Two M8 × 1 inductive switches, each 50 mm long with a 4 mm lock nut, watch a vertical lift carriage for overtravel, and each needs a holder that hangs under a fixed horizontal plate. Taking the point on the plate's underside midway between its two M4 clearance holes, which are 14 mm apart across the carriage, the carriage's flat back passes 21 mm in front and the switch must look at it horizontally from 1 mm away, 30 mm below the plate at the lower station and 65 mm below at the upper. A moving bracket passes 15 mm to one side; the plates are 14 and 12.7 mm thick, the air carries oil mist, and 600 holders are needed a year.

One piece can serve both stations if it has both switch threads, at 30 and 65 mm below its top. The unused thread costs one more hole; a second part number would cost more.

I saw it from 24 × 16 mm aluminium bar, 72 mm long, and drill and tap it in a jig. Half the width is 12 mm, so the moving bracket passes with 3 mm to spare. The 16 mm depth gives the switch sixteen turns of thread, and the switch is set to its 1 mm gap on that thread before the nut locks it.

Two M4 threads, 14 mm deep, enter the top. M4 × 25 screws through the plates reach 11 and 12.3 mm into them. Below the lower switch thread 3 mm of metal remains, enough for a part that carries only a switch.

CAD program (CadQuery, mm):

```python
"""Switch holder, drawn upside down: the origin lies on its top face, midway between the M4 threads, and z runs down from the plate."""

import cadquery as cq

PITCH = {4: 0.7}
OVERRUN = 35  # the switches end the carriage's working stroke this far before its buffers
DECK = 112
FOOT_T = 19.05
FLOOR = DECK + FOOT_T
SHELF_T = 14
SHELF_TOP = 250
SHELF_UNDER = SHELF_TOP - SHELF_T
BUFFER_H = 30
LOWER_BUFFER_H = 40
SWITCH_HOLDER = (24, 16, 72)
SWITCH_DROPS = (round(SHELF_UNDER - FLOOR - LOWER_BUFFER_H - OVERRUN), BUFFER_H + OVERRUN)


def tap(points, m, depth):
    """Tapped holes up from z = 0, drilled on for the tap's lead."""
    core = round(m - PITCH[m] + 0.001, 1)
    holes = cq.Workplane("XY").pushPoints(points)
    thread = holes.circle(m / 2).extrude(depth)
    lead = holes.circle(core / 2).extrude(depth + 2.5 * PITCH[m], combine=False)
    return thread.union(lead)


SWITCH_HOLDER_HOLES = [(-7, 0), (7, 0)]

wide, deep, high = SWITCH_HOLDER
switches = (
    cq.Workplane("XZ")
    .pushPoints([(0, z) for z in SWITCH_DROPS])
    .circle(8 / 2)  # M8 x 1
    .extrude(deep, both=True)
)
holder = (
    cq.Workplane("XY")
    .box(wide, deep, high, centered=(True, True, False))
    .cut(switches)
    .cut(tap(SWITCH_HOLDER_HOLES, 4, 14))
)

result = holder
```
